- Purpose: carry the moving end of a cable chain on an upright plate that travels along a gantry.
- Datum: the plate's rear face, and the level on which the chain's end link sits.
- Plate: two M5 threads, 52 mm apart, 34 mm below that level.
- End link: 46 mm wide, centre line 63 mm behind the plate. Two rows of M4 screws, 14 mm apart along the travel, each 16.5 mm either side of the centre line. Their nuts go underneath. Seen from behind the plate, the rows stand 1 and 15 mm to the right of the right-hand M5 thread, and the chain leaves to the left.
- Below: the chain's lower run passes 108 mm under the seat.
- Load: 15 N down, which covers the whole chain with its cables, at up to 333 mm/s.
- Damp air. 30 a year.

A chain seat standing off a vertical plate is an angle bracket. I fold it from 3.04 mm 5052 sheet; milling it from solid would waste most of the block.

The shelf reaches 90 mm, which leaves 8 mm of metal behind the outer row of M4 holes. The leg is 50 mm deep, so the M5 screws sit 16 mm from its lower edge and the space above the lower run stays free.

It is 100 mm long. Even if only half of that length carries the link, shelf and leg together give about 0.4 mm under 15 N at 63 mm, so no rib is needed. All holes are plain clearance holes, because the chain's screws have their own nuts.

The part in CadQuery (millimetres):

```python
"""Chain bracket."""

import cadquery as cq

CLEARANCE = {3: 3.4, 4: 4.5, 5: 5.5, 6: 6.6, 8: 9.0, 12: 13.5}


def pair(half, about=0):
    return [about - half, about + half]


DEPTH = 92
RIB_TOP = DEPTH + 1
TABLE_T = 17
TABLE_TOP = RIB_TOP + TABLE_T
X_TABLE_Y = DEPTH - TABLE_TOP
CHANNEL_Y = 45
CHANNEL_T = 3.04
CHAIN_SCREW = (23, 16.5)
RELIEF_X = 9
CHAIN_BRACKET_LENGTH, CHAIN_BRACKET_LEG, CHAIN_BRACKET_REACH = 100, 50, 90
BEND_R = 3.2  # inside the fold

CHAIN_BRACKET_SCREWS = [(x, 16 - CHAIN_BRACKET_LEG) for x in pair(26, CHAIN_BRACKET_LENGTH / 2)]
CHAIN_BRACKET_HOLES = [(x, y) for x in (RELIEF_X, CHAIN_SCREW[0]) for y in pair(CHAIN_SCREW[1], CHANNEL_Y - X_TABLE_Y)]

# The folded sheet
bracket = (
    cq.Workplane("YZ")
    .polyline([
        (0, -CHAIN_BRACKET_LEG),
        (CHANNEL_T, -CHAIN_BRACKET_LEG),
        (CHANNEL_T, -CHANNEL_T),
        (CHAIN_BRACKET_REACH, -CHANNEL_T),
        (CHAIN_BRACKET_REACH, 0),
        (0, 0),
    ])
    .close()
    .extrude(CHAIN_BRACKET_LENGTH)
    .edges(cq.selectors.NearestToPointSelector((CHAIN_BRACKET_LENGTH / 2, 0, 0)))
    .fillet(BEND_R + CHANNEL_T)
    .edges(cq.selectors.NearestToPointSelector((CHAIN_BRACKET_LENGTH / 2, CHANNEL_T, -CHANNEL_T)))
    .fillet(BEND_R)
)

# M5 clearance holes in the leg, M4 in the top
result = (
    bracket
    .copyWorkplane(cq.Workplane("XZ"))
    .pushPoints(CHAIN_BRACKET_SCREWS)
    .circle(CLEARANCE[5] / 2)
    .cutBlind(-CHANNEL_T)
    .copyWorkplane(cq.Workplane("XY"))
    .pushPoints(CHAIN_BRACKET_HOLES)
    .circle(CLEARANCE[4] / 2)
    .cutBlind(-CHANNEL_T)
)
```
